A spraying drone meters its liquid with small peristaltic pumps: rollers squeeze a looped tube against a round track. This part is the track and the body round it.

- Datum: the shaft's axis on the outer face of a 2.5 mm mounting sheet.
- The gear motor sits behind the sheet. Its pilot, 12 mm across and 2 mm high, stands in a 16.3 mm hole; four M3 threads lie at the corners of an 18.4 mm square.
- Three rollers sweep a radius of 22.4 mm, from 8 to 22 mm out. Their carrier, of 21 mm radius, reaches from 4.6 to 25.4 mm.
- The soft tube is 9.6 mm outside and 6.4 mm inside. It loops in a plane 15 mm out, and both ends leave on the same side. Each end is stretched over a barbed elbow, whose tip lies 33 mm ahead of the shaft's axis and whose barb is 7.9 mm across.
- The tube must close fully under each roller and must not creep. It is a wear part, changed in the field.
- Up to 140 N of roller force.
- Wet with pesticide; 12,000 a year.

The gap between roller and track decides whether this pump works. Two tube walls make 3.2 mm; I leave 2.6 mm, so the tube closes with 0.6 mm to spare. That puts the track at 25 mm radius.

The body is a cup moulded in glass-filled PA6, stiff enough to hold the gap under 140 N. Draft is only 0.6 degrees, so the gap changes by about 0.15 mm along a roller.

A collar under the 2.4 mm floor reaches through the sheet and fits the motor's pilot with 0.05 mm of play. Track and shaft are thus centred on each other, whatever the sheet's tolerance. The motor's screws pass through the floor.

The tube's legs leave through two slots in the front wall, 9.1 mm wide for a 9.6 mm tube. This pinch only steadies the legs: half a millimetre of squeeze grips so soft a tube with about 1 N. The elbows stop creep. Their tips lie 2 mm outside the wall, and over the barb the tube is 10.7 mm thick, so a leg can slip a few millimetres before it jams in its slot. The slots open toward the rim, 26 mm out, so with the cover off the tube comes out together with the carrier. Three bosses take the cover's screws, one of them between the tube's legs.

CAD program (FreeCAD, mm):

```python
"""Pump housing."""

import math
import FreeCAD as App
import Part
from FreeCAD import Vector

CRADLE_T = 2.5
TRACK_R, PUMP_WALL, PUMP_H, PUMP_FRONT, PUMP_SCREWS = 25, 2.4, 26, 31, [(-22, -21), (-22, 21), (27, 0)]
PUMP_TUBE_D = 9.6
PUMP_TUBE_Z = 15
GEAR_MOTOR_SCREWS = 9.2
GEAR_MOTOR_PILOT = 12
PUMP_COLLAR = 16
CLEAR = {2.9: 3.2, 3: 3.4, 3.5: 3.9, 4: 4.5, 5: 5.5, 12: 12.2}
PILOT = {2.9: 2.3, 3.5: 2.8}  # for screws that form their thread in plastic


def lean(height, angle):
    """What a wall of this height moves in by its draft."""
    return abs(height) * math.tan(math.radians(angle))


def paired(points):
    return [(x, side * y) for x, y in points for side in (-1, 1)]


def post(d, z0, z1, at=((0, 0),), taper=0):
    """Round bosses of diameter d at z0; with taper they narrow toward z1."""
    tip = d / 2 - math.copysign(lean(z1 - z0, abs(taper)), taper)
    low, high = (d / 2, tip) if z1 > z0 else (tip, d / 2)
    bases = [Vector(x, y, min(z0, z1)) for x, y in at]
    if taper:
        return [Part.makeCone(low, high, abs(z1 - z0), base) for base in bases]
    return [Part.makeCylinder(d / 2, abs(z1 - z0), base) for base in bases]


def square(half):
    return paired([(-half, half), (half, half)])


def pump_outline(r, front, z):
    a, b, c, d = Vector(0, r, z), Vector(0, -r, z), Vector(front, -r, z), Vector(front, r, z)
    return Part.Wire([
        Part.Arc(a, Vector(-r, 0, z), b).toShape(),
        Part.LineSegment(b, c).toShape(),
        Part.LineSegment(c, d).toShape(),
        Part.LineSegment(d, a).toShape(),
    ])


def pump_block(r, front, z, taper):
    """The pump's outline from PUMP_H down to z; it narrows on the way."""
    inset = lean(PUMP_H - z, taper)
    return Part.makeLoft([pump_outline(r, front, PUMP_H), pump_outline(r - inset, front - inset, z)], True, True)


def pump_skin():
    skin = pump_block(TRACK_R + PUMP_WALL + 0.4, PUMP_FRONT, 0, 0.6)
    return skin.fuse(post(7, PUMP_H, 0, PUMP_SCREWS[:2], 0.6)).removeSplitter()


def tube_slots():
    """Each grips a leg of the tube."""
    leg, r, flare = TRACK_R - PUMP_TUBE_D / 2, PUMP_TUBE_D / 2 - 0.25, lean(PUMP_H - PUMP_TUBE_Z, 3)
    x = PUMP_FRONT - 4
    slots = []
    for y in (-leg, leg):
        a, b = Vector(x, y - r, PUMP_TUBE_Z), Vector(x, y + r, PUMP_TUBE_Z)
        c, d = Vector(x, y + r + flare, PUMP_H), Vector(x, y - r - flare, PUMP_H)
        profile = Part.Wire([
            Part.Arc(a, Vector(x, y, PUMP_TUBE_Z - r), b).toShape(),
            Part.LineSegment(b, c).toShape(),
            Part.LineSegment(c, d).toShape(),
            Part.LineSegment(d, a).toShape(),
        ])
        slots.append(Part.Face(profile).extrude(Vector(6, 0, 0)))
    return slots


def make_pump_housing():
    room = pump_block(TRACK_R + 0.1, PUMP_FRONT - PUMP_WALL, PUMP_WALL, 0.6)
    room = room.cut(post(6.4, PUMP_H, 0, PUMP_SCREWS[2:], -0.6))
    # the upright edges at the front corners and beside the screw boss
    upright = [e for e in room.Edges if e.BoundBox.ZLength > PUMP_H / 2 and e.CenterOfMass.x > 1]
    room = room.makeFillet(PUMP_WALL / 2, upright)
    floor = [e for e in room.Edges if e.BoundBox.ZMax < PUMP_WALL + 0.1]
    room = room.makeFillet(PUMP_WALL / 2 - 0.2, floor)

    housing = pump_skin().cut(room)
    housing = housing.cut(tube_slots())
    housing = housing.cut(post(PILOT[2.9], PUMP_H, 5, PUMP_SCREWS, 0.5))
    # reaches through the mounting sheet, and centres the track on the motor's pilot
    housing = housing.fuse(post(PUMP_COLLAR, 0, 0.2 - CRADLE_T, taper=1)).removeSplitter()
    housing = housing.cut(post(GEAR_MOTOR_PILOT + 0.05, -CRADLE_T, 0))
    housing = housing.cut(post(GEAR_MOTOR_PILOT - 3, 0, PUMP_WALL))
    housing = housing.cut(post(CLEAR[3], 0, PUMP_WALL, square(GEAR_MOTOR_SCREWS)))
    return housing.removeSplitter()


result = make_pump_housing()
Part.show(result)
```
